Each air line of a robot tool changer is shut by a 5 mm steel ball, which a 1.4 N spring and up to 0.85 MPa of air press upward against this seat whenever no tool is docked. The seat sits in a brass ring with a 5.7 mm bore, directly under a lip 0.7 mm thick whose opening is 4.4 mm; from above, the tool's nipple reaches through and pushes the ball down by 1.2 mm. It must seal from the spring's force alone, let air past freely when open, and stay in place when air rushes through, in oily air at 5 to 50 °C. That makes 12,000 a year.

A loose washer could be blown out when the valve opens under pressure, so the rubber is moulded and cured in its primed ring, bonded to both lip and bore. Nitrile stands the oil. I choose a hard grade, 90 Shore A, so that 0.85 MPa does not push the ball through.

The seat is 1 mm thick and fills the 5.7 mm bore. Its opening is 3.4 mm, so the rubber reaches 0.5 mm inside the lip's edge. The ball therefore meets rubber before brass, while the lip backs most of the seat. If the rubber ever fails, the 5 mm ball still cannot pass the 4.4 mm lip.

The lower edge of the opening is rounded to R0.4. The ball touches this round on a narrow line, which seals at a low force. The mould parts under the lip, so no flash lies on that line.

CAD program (build123d, mm):

```python
"""Valve seat. Nitrile of 90 Shore A, vulcanised to the lip and bore of its ring; z = 0 lies under the lip."""

from build123d import *

VALVE_SEAT_BORE = 3.4
VALVE_SEAT_T = 1
VALVE_SEAT_ROUND = 0.4
RING_BORE = 5.7
DOWN = (Align.CENTER, Align.CENTER, Align.MAX)


def rims(part, d, *heights):
    """The circular edges of diameter d at these heights."""
    return [e for e in part.edges().filter_by(GeomType.CIRCLE)
            if abs(2 * e.radius - d) < 1e-3 and any(abs(e.arc_center.Z - z) < 1e-3 for z in heights)]


with BuildPart() as seat:
    Cylinder(RING_BORE / 2, VALVE_SEAT_T, align=DOWN)
    Hole(VALVE_SEAT_BORE / 2)
    fillet(rims(seat, VALVE_SEAT_BORE, -VALVE_SEAT_T), VALVE_SEAT_ROUND)

result = seat.part
```
